One side wall of a wire feeder's box carries the feed motor, whose shaft passes through it to a gear outside. Depths are forward from the back plate's face, heights from the shaft, which lies 23.5 mm deep. The motor is 42.3 mm square with a 22 mm pilot and M3 threads 4.5 mm deep on a 31 mm square; it sits inside, and the gear turns 6.5 mm from its face. Outside, guide blocks stand 8.5 to 9 mm from the motor's face and overlap its screws. The back plate has 3.4 mm holes at heights −21.5 and 40 mm. Two lids close the front at 46 mm, with 2.9 mm holes at 30, 20.5 and −8 mm; their flanges leave −27 to 48.5 mm inside. All five holes lie 3 mm outward of the motor's face. The rollers push the shaft with 50 N, 16 mm from the motor's face. 600 a year.

The gear leaves 6.5 mm, so the wall is 6 mm thick and clears it by half a millimetre. That is also enough for threads in its edges: two M3 at the back for the plate and three M2.5 at the front for the lids. The load, 50 N × 16 mm = 0.8 N m, is slight for such a plate.

I mill it from 6061-T6 plate. It is 46 mm deep, to reach from plate to lids, and 71.5 mm high, which leaves 2 mm to each lid's flange.

A 22.1 mm hole centres the motor by its pilot, since the gear's mesh depends on where the shaft lies. Four M3 screws come in from outside. The nearer guide block stands only 2.5 mm from the wall there, less than a screw head's 3 mm, so the heads sink 3.2 mm. The remaining 2.8 mm lets a screw 6 mm long reach 3.2 mm into the motor.

The model, in CadQuery:

```python
"""Motor wall."""

import cadquery as cq

PITCH = {2.5: 0.45, 3: 0.5}
TAP_DRILL = {2.5: 2.05, 3: 2.5}
CLEARANCE = {3: 3.4}
COUNTERBORE = {3: 6.2}
LEAD_IN = 0.5
BOX_Z = (-28.5, 50)
BOX_DEEP = 46
BOX_WALL = 6
WALL_Z = (BOX_Z[0] + 3.5, BOX_Z[1] - 3.5)
WALL_BOLTS, LID_SCREWS, LID_LOW_SCREW = (-21.5, 40), (30, 20.5), -8
FEED_MOTOR_HOLES = 31
FEED_PILOT = 22
ROLLER_Y = -23.5


def tapped(m, places, depth):
    """A blind hole has a pitch more thread for the tap's lead, and is drilled two pitches deeper still."""
    thread = depth + PITCH[m]
    drilled = depth + 3 * PITCH[m]
    drill = TAP_DRILL[m]
    tool = (
        cq.Workplane("XZ")
        .polyline([
            (0, 0),
            (m / 2, 0),
            (m / 2, -thread),
            (drill / 2, -thread),
            (drill / 2, -drilled),
            (0, -drilled - 0.3 * drill),
        ])
        .close()
        .revolve(360, (0, 0, 0), (0, 1, 0))
        .val()
    )
    return places.eachpoint(lambda loc: tool.moved(loc), useLocalCoordinates=True)


back = cq.Workplane("ZX")
front = cq.Workplane("XZ", origin=(0, -BOX_DEEP, 0))
motor_face = cq.Workplane("YZ", origin=(BOX_WALL / 2, ROLLER_Y, 0))

result = (
    cq.Workplane("XY")
    .box(BOX_WALL, BOX_DEEP, WALL_Z[1] - WALL_Z[0])
    .translate((0, -BOX_DEEP / 2, sum(WALL_Z) / 2))
    .copyWorkplane(motor_face)
    .hole(FEED_PILOT + 0.1)
    .faces("<X")
    .edges("%CIRCLE")
    .chamfer(LEAD_IN)
    .copyWorkplane(motor_face)
    .rect(FEED_MOTOR_HOLES, FEED_MOTOR_HOLES, forConstruction=True)
    .vertices()
    .cboreHole(CLEARANCE[3], COUNTERBORE[3], 3.2)
    .cut(tapped(3, back.pushPoints([(z, 0) for z in WALL_BOLTS]), 7))
    .cut(tapped(2.5, front.pushPoints([(0, z) for z in (*LID_SCREWS, LID_LOW_SCREW)]), 5))
)
```
